The front wheels of a heavy cart hang on a beam that rocks about a fixed pin. Two bearings, one in each end of the beam's hub, carry it.

- Pin: 79.9 diameter, hardened and ground.
- Hub: seat bored to 95, 78 deep from its end face.
- A fixed steel boss, 150 across, faces each end of the hub at a distance of 6. The bearing must take end thrust there.
- Load per bearing: 94 kN across the pin and up to 10 kN along it.
- Motion: slow rocking, 2 degrees each way, often standing still under load.
- Grease is pumped into the hub between the two bearings.
- Dusty hall, 0 to 40 °C.
- 80 a year.

Slow rocking under a high load suits a greased bronze bush. Rolling bearings would stand on the same few points of their races.

The bore works over 78 mm, so the pressure is 94,000 / (78 x 80) = 15 MPa, moderate for phosphor bronze.

In a plain bore, grease from the hub would escape along the slack side of the pin, and rocking by 2 degrees moves the bore only 1.4 mm each way, too little to carry it under the load. So the bore has a spiral groove, 4 wide, 1.5 deep and with a pitch of 25, open at the hub's inside and ending 5 short of the flange's face. It crosses the loaded side every 25 mm, however the bush is turned when pressed in. But the bore rocks almost along this groove, which can't spread the grease over the 21 mm between its turns. So at every greasing the cart's frame must be jacked up until the front wheels hang free, and set on stands before anyone reaches under it: the slack then lies on the loaded side, and the grease fills it. I ask for this in the cart's service manual. The groove takes about 15% of the area, so the pressure rises to about 18 MPa, still moderate.

The outside is 95.08, a press fit in the 95 seat, with a short taper to start it. Pressing closes the bore by about 0.06, so I bore it to 80.1. That leaves about 0.14 on the pin.

The body is 75 long, and 3 mm of the seat stays free behind it. A flange of 115 x 5 takes the thrust at about 2 MPa and leaves 1 mm to the boss.

The bush is turned from bronze tube, with seat and bore in one chucking so that they run true, and then ground outside. The groove is cut in that chucking too, like a thread, and its edges are deburred so that they don't scrape the grease off the pin.

The model, in CadQuery:

```python
"""Rocker bush."""

import math

import cadquery as cq

BUSH_TIGHT = 0.08
PIN_D = 80
BUSH_D = 95
BUSH_L = 75
BUSH_FLANGE = (115, 5)
BUSH_BORE = PIN_D + 0.1
GROOVE_W, GROOVE_DEPTH, GROOVE_PITCH, GROOVE_END = 4, 1.5, 25, 5  # spiral grease groove; it ends this far short of the flange's face


def half_section(*points):
    """Radius and height of each corner of a turned piece."""
    return cq.Workplane("XZ").polyline(points).close()


bore, r, (flange, thick) = BUSH_BORE / 2, (BUSH_D + BUSH_TIGHT) / 2, BUSH_FLANGE
bush = half_section(
    (bore + 1, -BUSH_L),
    (r - 0.6, -BUSH_L),
    (r, 2 - BUSH_L),
    (r, 0),
    (flange / 2, 0),
    (flange / 2, thick),
    (bore + 1, thick),
    (bore, thick - 1),
    (bore, 1 - BUSH_L),
).revolve(360, (0, 0, 0), (0, 1, 0))

start, end = -BUSH_L - GROOVE_W, thick - GROOVE_END - GROOVE_W / 2  # it starts outside the bush, so it is open to the hub's grease
spiral = cq.Wire.makeHelix(GROOVE_PITCH, end - start, bore, center=cq.Vector(0, 0, start))
groove = (
    cq.Workplane(cq.Plane(origin=(bore, 0, start), xDir=(1, 0, 0), normal=(0, 2 * math.pi * bore, GROOVE_PITCH)))
    .rect(2 * GROOVE_DEPTH, GROOVE_W)
    .sweep(cq.Workplane(obj=spiral), isFrenet=True)
)

result = bush.cut(groove)
```
